A small worm reducer hangs on one side of a hollow beam, held by four long M8 screws that come through from the other side. Tightening them would squeeze the beam flat. A part is wanted for each screw to prevent this.

- Datum: the beam face under the screw's head.
- Beam: 60 mm through, 4 mm wall. The first wall has a 14.5 mm hole, the second a 9 mm hole on the same axis. The reducer bears on the outside of the second wall.
- Screw: M8, hexagon head with a bearing face 11.6 mm in diameter.
- Clamping force: up to 9 kN a screw.
- It must go in after the beam is welded and painted.
- 48 a year.

The screw's force should go from its head to the reducer without bending the first wall. A piece of tube round the screw does this: it passes the large hole and stands on the inside of the second wall.

Its length follows from the beam: 60 − 4 = 56 mm, which brings its end flush with the first face. The head then presses on the tube.

The tube is 14 mm outside with a 2.5 mm wall. That leaves 0.5 mm in the first hole and a 9 mm bore for the M8 screw. Its section is 90 mm², so 9 kN gives 100 MPa. Under the head only 42 mm² bears, at 214 MPa, still below the 235 MPa yield of S235.

Sawing is the only shaping step. The piece is zinc-plated, since it sits loose in a painted beam and must come out again.

CAD program (CadQuery, mm):

```python
"""Reducer sleeve."""

import cadquery as cq


def box(w, h, wall):
    return {"type": "box", "w": w, "h": h, "wall": wall, "r": 2 * wall}


def tube(d, wall):
    return {"type": "tube", "d": d, "wall": wall}


SLEEVE = {6: tube(12, 2.5), 8: tube(14, 2.5), 10: tube(18, 3.5)}  # by screw: keeps it from crushing a tube or a cover
BACK = box(60, 160, 4)

section = SLEEVE[8]
length = BACK["w"] - BACK["wall"]

result = (
    cq.Workplane("XY")
    .circle(section["d"] / 2)
    .circle(section["d"] / 2 - section["wall"])
    .extrude(length)
)
```
